When the breaker is closed, a prop holds its main crank by a roller. Please design the pin that carries this roller on the crank.

Distances run forward from the crank's front face. The crank is 10 mm thick and has a 9 mm hole, countersunk at 90 degrees to 11.4 mm in the rear face. The roller is 20 mm across and 10 mm wide. It turns on a needle cup HK1010 (10 × 14 × 10 mm), whose needles run directly on the pin. The prop presses on the roller between 2.4 and 10.1 mm. From 10.5 mm on, the trip latch swings past, 7.5 mm from the pin's axis.

The prop's load is 70 N m / 38 mm = 1.8 kN. As the crank is set down it may reach 4 kN, an estimate still to be tested. The mechanism is greased and makes 2,000 operations. Yearly need: 2,000.

Needles that run on the pin need a hard, ground race, while the other end must be soft enough to rivet. 42CrMo4 allows both: the pin is turned from bar quenched and tempered to about 270 HB, its race hardened and ground to 9.99 mm, and the seat ground but not hardened.

The seat is 9.03 mm thick, pressed into the 9 mm hole, and its end is spread into the countersink. The pin then cannot work loose under the blows. The model shows it riveted. As turned, the seat is a plain cylinder about 10.35 mm long; the extra 0.35 mm fills the countersink.

The race is 10.3 mm long, so the roller has 0.3 mm of end play. The head holds the roller on. It is 13 mm across and 1.5 mm thick, and clears the passing latch by 1 mm.

Rounded reliefs at the shoulder and under the head let the grinding wheel run out. The one at the shoulder leaves 8.43 mm, the weakest section. The load acts up to 7.2 mm away: 1.8 kN × 7.2 mm / 58.8 mm³ = 220 MPa, or about 490 MPa at 4 kN. This section is not hardened. At 270 HB it yields at about 650 MPa, so it holds; annealed bar yields at about 400 MPa and would bend.

The model, in CadQuery:

```python
"""Catch pin, drawn as riveted. z = 0 lies on the crank's front face, and z runs forward."""

import cadquery as cq

TIGHT = 0.03
ROOT_R = 0.5  # in the corners of the reliefs
CAM_T = 10
UNDERCUT = (0.6, 1.5)
CAM_ROLLER_PIN = 9
RIVET_SINK = 1.2
PIN_PLAY = 0.3
PIN_HEAD = 1.5
ROLLER_NEEDLES = (10, 14, 10)
RACE = 0.01
ROLLER_W = 10


def relief(d, shoulder):
    """Corners of a relief for the grinding wheel, under a shoulder."""
    floor = (d - UNDERCUT[0]) / 2
    return [(d / 2, shoulder - UNDERCUT[1]), (floor, shoulder - 2 * ROOT_R), (floor, shoulder)]


grip = CAM_T
d = ROLLER_NEEDLES[0]
width = ROLLER_W
play = RACE
head = 13

# Ground; only the race is hardened. z = 0 is the shoulder; the soft seat below it is pressed in.
foot, race, under, edge = (CAM_ROLLER_PIN + TIGHT) / 2, (d - play) / 2, width + PIN_PLAY, 0.3
top = under + PIN_HEAD
rivet = CAM_ROLLER_PIN / 2 + RIVET_SINK  # the end is spread into a 90 degree countersink

pin = (
    cq.Workplane("XZ")
    .polyline([
        (0, -grip),
        (rivet, -grip),
        (foot, rivet - foot - grip),
        *relief(2 * foot, 0),
        (race, 0),
        *relief(2 * race, under),
        (head / 2, under),
        (head / 2, top - edge),
        (head / 2 - edge, top),
        (0, top),
    ])
    .close()
    .revolve(360, (0, 0, 0), (0, 1, 0))
)

# Round both corners of each relief's floor
floors = [r - UNDERCUT[0] / 2 for r in (foot, race)]
result = (
    pin.edges("%CIRCLE")
    .filter(lambda e: any(abs(e.radius() - r) < 1e-3 for r in floors))
    .fillet(ROOT_R)
)
```
